Over a roller conveyor hangs a long, low sheet hood. At each end it rests on a horizontal tube, and below that runs an arm that reaches in from the side. The part wanted here joins the two.

- Below: the upper face of a 40 mm square steel arm.
- Above: the lower face of a 40 mm square steel tube, 68 mm higher and parallel to the arm.
- At one end of the hood, a round stay of 35 mm also lands on the part's face towards the other end, its axis 42 mm above the arm.
- Load: half of a hood of about 10 kg, and a person leaning on the hood with 300 N sideways, 110 mm above the arm.
- The whole frame is joined for good and then powder coated in an oven.
- 120 a year.

A short post between two 40 mm tubes is simplest in the same tube: its walls stand over theirs and the welds run along flush faces. I use 40 x 40 x 2 mm S235, sawn square to 68 mm.

Someone leaning on the hood bends its foot with 300 × 110 = 33,000 N mm. The section modulus is about 3,500 mm³, so the stress is 9 MPa. The wall is thus chosen for welding and not for strength.

Both ends are closed by the neighbouring tubes. Air shut in would blow through the last weld and swell in the coating oven, so one wall has a 4.5 mm vent. It lies on a face beside the one where the stay lands, so the stay cannot cover it, and both stubs can be the same piece.

The model, in build123d:

```python
"""Frame stub. The arm's upper face is z = 1140, and the stay lands on the -y face."""

from build123d import *

HOOD = (250, 45, 2)
HOOD_TOP = 1250
FRAME_TUBE = (40, 40, 2)
FRAME_BAR_Z = 1120
STAY_Z = 1182
CLEAR = {4: 4.5, 5: 5.5, 6: 6.6, 8: 9, 10: 11, 12: 13.5, 16: 17.5, 20: 22}
RIGHT = (1, 0, 0)
LEFT = (-1, 0, 0)
BACK = (0, 1, 0)
UP = (0, 0, 1)
UNDER = (Align.CENTER, Align.CENTER, Align.MAX)


def on(point, z=UP, x=None):
    """The place at point whose z axis, and x axis if given, point those ways."""
    return Plane(origin=point, x_dir=x or (BACK if abs(z[0]) > 0.9 else RIGHT), z_dir=z).location


def box_section(wide, high, wall):
    """Cold-formed hollow section, its corners two walls round."""
    with BuildSketch() as shape:
        RectangleRounded(wide, high, 2 * wall)
        RectangleRounded(wide - 2 * wall, high - 2 * wall, wall, mode=Mode.SUBTRACT)
    return shape.sketch


def pad(sketch, start, end, mode=Mode.ADD):
    """Extrudes a sketch along z from start to end."""
    extrude(Pos(0, 0, start) * sketch, end - start, dir=UP, mode=mode)


def holes(d, points, face=UP, depth=None):
    """Holes from points on a face that looks that way, right through unless a depth is given."""
    with Locations(*[on(point, face) for point in points]):
        if depth:
            Cylinder(d / 2, depth, align=UNDER, mode=Mode.SUBTRACT)
        else:
            Hole(d / 2)


FRAME_TIE_Z = HOOD_TOP - HOOD[2] - FRAME_TUBE[1] / 2
start = FRAME_BAR_Z + FRAME_TUBE[1] / 2
end = FRAME_TIE_Z - FRAME_TUBE[1] / 2
hole = (CLEAR[4], STAY_Z)

with BuildPart() as tube:
    pad(box_section(*FRAME_TUBE), start, end)
    if hole:
        holes(hole[0], [(-FRAME_TUBE[0] / 2, 0, hole[1])], LEFT, FRAME_TUBE[2])

result = tube.part
```
